Each folding rotor blade of a drone swings on this part, which sits between an aluminium hub and an aluminium top plate. The hub has an 11 mm reamed seat 3 mm deep, the plate an 11 mm reamed hole through its 6 mm, and an M8 bolt on the same axis draws them together with 12 kN; the blade's eye is 19 mm high with a 15 mm bronze bore, and has a thrust washer of 1.04 mm above and below. At full speed the blade pulls sideways with 6.5 kN, yet it must still fold by hand however tight the bolt is. Rain and pesticide reach it. We need 16,000 a year.

If the bolt squeezed the blade, its tightness would set the friction. So the bush takes the clamping force itself: its collar is 21 mm long, for 19 mm of blade and two washers squeezed by 0.04 mm each. The shoulders press on the aluminium with 12,000 N / 80 mm² = 150 MPa, which 6061-T6 bears.

The collar is 14.95 mm across and turns in the 15 mm bronze bore. The blade's pull gives 6,500 / (15 × 19) = 23 MPa there. Both ends are turned down to 10.97 mm and sit in the reamed seats, so the pull goes into hub and plate and doesn't bend the bolt. Half of it shears a pilot with 3,250 / 42 = 78 MPa.

The pilots are 2.5 and 5 mm long, 0.5 and 1 mm shorter than their seats, so only the shoulders bear. The bore is 8.2 mm. It is round throughout, so it is turned from bar, in 303 because that cuts freely, and passivated.

CAD program (FreeCAD, mm):

```python
"""Blade bush."""

import FreeCAD as App
import Part
from FreeCAD import Vector

BLADE_ROOT_T = 19


def turned(corners):
    """A solid of revolution about z from corners (radius, z)."""
    spots = [Vector(r, 0, z) for r, z in corners]
    face = Part.Face(Part.makePolygon(spots + spots[:1]))
    return face.revolve(Vector(0, 0, 0), Vector(0, 0, 1), 360)


WASHER_T = 1
BUSH_D, PILOT_D, PILOT_L = 15, 11, (2.5, 5)  # a blade's bush is clamped solid, and piloted in the hub and in the plate
BLADE_STACK = BLADE_ROOT_T + 2 * WASHER_T


def collared(ends_d, collar_d, bore, low, collar, high, edge=0.3):
    """A sleeve with a collar: its bore, and its outside as (radius, z) from the lower end up."""
    r, rim = ends_d / 2, collar_d / 2
    return bore, [(r - edge, low), (r, low + edge), (r, collar[0]), (rim, collar[0]), (rim, collar[1]), (r, collar[1]), (r, high - edge), (r - edge, high)]


BLADE_BUSH = collared(PILOT_D - 0.03, BUSH_D - 0.05, 8.2, -PILOT_L[0], (0, BLADE_STACK), BLADE_STACK + PILOT_L[1])


def collared_sleeve(bore, profile):
    return turned([(bore / 2, profile[0][1]), *profile, (bore / 2, profile[-1][1])])


result = collared_sleeve(*BLADE_BUSH)
Part.show(result)
```
